A metal detector's coil is a frame of plastic pipe with two cable windings inside. Liquid foam is later poured in and sets hard. Until then, this part holds the windings in place. Datum: the pipe's axis.

- Pipe: 28.4 mm bore.
- Transmit winding: 10 mm cable, centred 5 mm below the axis.
- Receive winding: 7 mm cable, centred 7 mm above it.
- The cables are limp and are threaded through before their ends are joined. Each spacer carries about 1.4 N of cable.
- The poured foam must flow past and fill the pipe on both sides.
- No metal. The part stays in the frame for good.
- 600 a year.

Because it stays inside and carries only 1.4 N, the spacer can be a light foam disc. Laser cutting from 8 mm sheet gives outline and holes in one pass, without a die.

- **Outline.** The disc has the pipe's full 28.4 mm diameter from top to bottom, so it centres itself there. Two flats, 19 mm apart, leave an opening of about 69 mm² on each side for the poured foam.
- **Holes.** They are cut at the cables' own 10 and 7 mm, so the soft foam holds them without play. They are closed, as the cables are threaded through anyway; no slit can let a cable slip out.
- **Webs.** 3.5 mm of foam stands between the cables, and at least 3.7 mm outside them.
- **Thickness.** At 8 mm the larger cable bears with 1.4 / 80 = 0.02 MPa, little enough for foam.

The part in OpenSCAD (millimetres):

```openscad
// Winding spacer. The poured foam passes its two flats.

$fn = 96;

PIPE_D = 33.4;
PIPE_WALL = 2.5;
PIPE_BORE = PIPE_D - 2 * PIPE_WALL;
TRANSMIT_D = 10;
TRANSMIT_Z = -5;
RECEIVE_D = 7;
RECEIVE_Z = 7;
FOAM_T = 8;
FOAM_W = 19;

linear_extrude(FOAM_T)
    difference() {
        intersection() {
            circle(d = PIPE_BORE);
            square([FOAM_W, PIPE_D], center = true);
        }
        translate([0, TRANSMIT_Z]) circle(d = TRANSMIT_D);
        translate([0, RECEIVE_Z]) circle(d = RECEIVE_D);
    }
```
